A drying oven's chamber, heated to as much as 200 °C, stands in a closed box of lagging inside a painted steel cabinet. This part is the box's lid. Heights and widths are from the chamber's axis; depths run rearward from the rear face of its sealing flange.

- The side boards are 40 mm thick, from 262 to 302 mm out, and run from 0 to 474 mm deep.
- The rear board spans the same 604 mm overall, from 474 to 514 mm deep.
- The tops of these boards, and of two steel hoops round the chamber, are level at 262 mm.
- The lowest part of the cabinet's roof is a cross rail at 316.5 mm. It must not touch the lagging.
- Heat loss should be small beside the 2,200 W of heaters.
- It goes on last of the lagging, from above, before the cabinet's upper shell, with the roof, slides on from the front. It must come off for service once that shell is off.
- Quantity: 300 a year.

The lid has to cover the top edges of the boards round it, which makes it 604 x 514 mm. Covering those edges, rather than dropping between them, leaves no straight upward gap for hot air and lets the lid lift off alone.

There is 54.5 mm between the boards and the roof's cross rail. A 40 mm thickness leaves 14.5 mm of air there. Taking the board's conductivity as 0.08 W/m K, with 200 °C below and 40 °C above, the loss is about 0.08 x 0.604 x 0.514 x 160 / 0.04 = 99 W, under a twentieth of the heaters' power. Half the thickness would double it.

Ceramic fibre board stands 200 °C with ample margin. Being stiff, it lies across the side boards and hoops without a tray, where loose wool would need one. A plain rectangle sawn from slab is enough: no pipe, wire or foot passes through the top.

The part in CadQuery (millimetres):

```python
"""Top insulation.

z = 0 is its underside, 262 above the chamber's axis; y runs rearward from 95 in front of the sealing flange's rear face.
"""

import cadquery as cq

BORE = 450
WALL = 4
RING_T = 8
RING_W = 33
SKIN = BORE / 2 + WALL
RING = SKIN + RING_W
SEAT_Y = 87
END_Y = 525
BACK_RIB_H = 40
LAGGING = 40
LAGGING_Y = (SEAT_Y + RING_T, END_Y + WALL + BACK_RIB_H)

width = 2 * (RING + LAGGING)
length = LAGGING_Y[1] + LAGGING - LAGGING_Y[0]

result = (
    cq.Workplane("XY", origin=(0, LAGGING_Y[0], 0))
    .box(width, length, LAGGING, centered=(True, False, False))
)
```
